Under each rotor of a small geared drone, the foot of the shaft needs a bearing. It must steady the shaft and also take a thumb's push on the rotor, which would otherwise jam the gear below it. Datum: the floor of the seat, z = 0, on the rotor's axis.

- Seat in the arm's cover: a round socket, nominally 3.86 mm, 4.05 mm deep.
- Shaft: 2.0 mm with a 0.3 mm chamfer. Its end must rest at z = 1.2.
- The gear's hub turns above z = 4.75.
- Push: 5 N downward, now and then. Sideways: about 0.6 N from the gear teeth, at up to 8,500 rpm.
- The shaft is put in place first; this bearing then comes up over its foot unseen.

A closed cup does both jobs, so I mould one in acetal and fill it with a little grease, which the closed end keeps in.

The floor is 1.2 mm thick and lies flat on the seat. The shaft's chamfered end has about 1.5 mm² of flat, so a 5 N push gives 3.2 MPa, which acetal bears easily. The load goes straight through to the cover, and the light press on the 3.9 mm outside only keeps the cup centred.

The bore is 2.12 mm, 0.12 mm over the shaft, and 3.1 mm deep, enough to steady the foot against the side load from the teeth. With a length of 4.3 mm the cup ends 0.45 mm below the turning gear.

Because it meets the shaft blind, the mouth has a 0.3 mm lead-in to match the shaft's own chamfer. Another at the foot starts it in its seat.

CAD program (FreeCAD, mm):

```python
"""Step bush. A greased cup on the cover's floor. The shaft's foot stands in it, so that a push on the hub never reaches the teeth."""

import FreeCAD as App
import Part
from FreeCAD import Vector

LEAD_IN = 0.3  # chamfer at the mouth of a bore and the end of a spigot
SHANK_D = 2
BUSH_PLAY = 0.12
STEP_D, STEP_L, STEP_FLOOR = 3.9, 4.3, 1.2

bore = (SHANK_D + BUSH_PLAY) / 2
points = [(0, 0), (STEP_D / 2 - LEAD_IN, 0), (STEP_D / 2, LEAD_IN), (STEP_D / 2, STEP_L), (bore + LEAD_IN, STEP_L), (bore, STEP_L - LEAD_IN),
          (bore, STEP_FLOOR), (0, STEP_FLOOR), (0, 0)]
profile = Part.Face(Part.makePolygon([Vector(x, 0, z) for x, z in points]))
bush = profile.revolve(Vector(0, 0, 0), Vector(0, 0, 1), 360)

result = bush
Part.show(result)
```
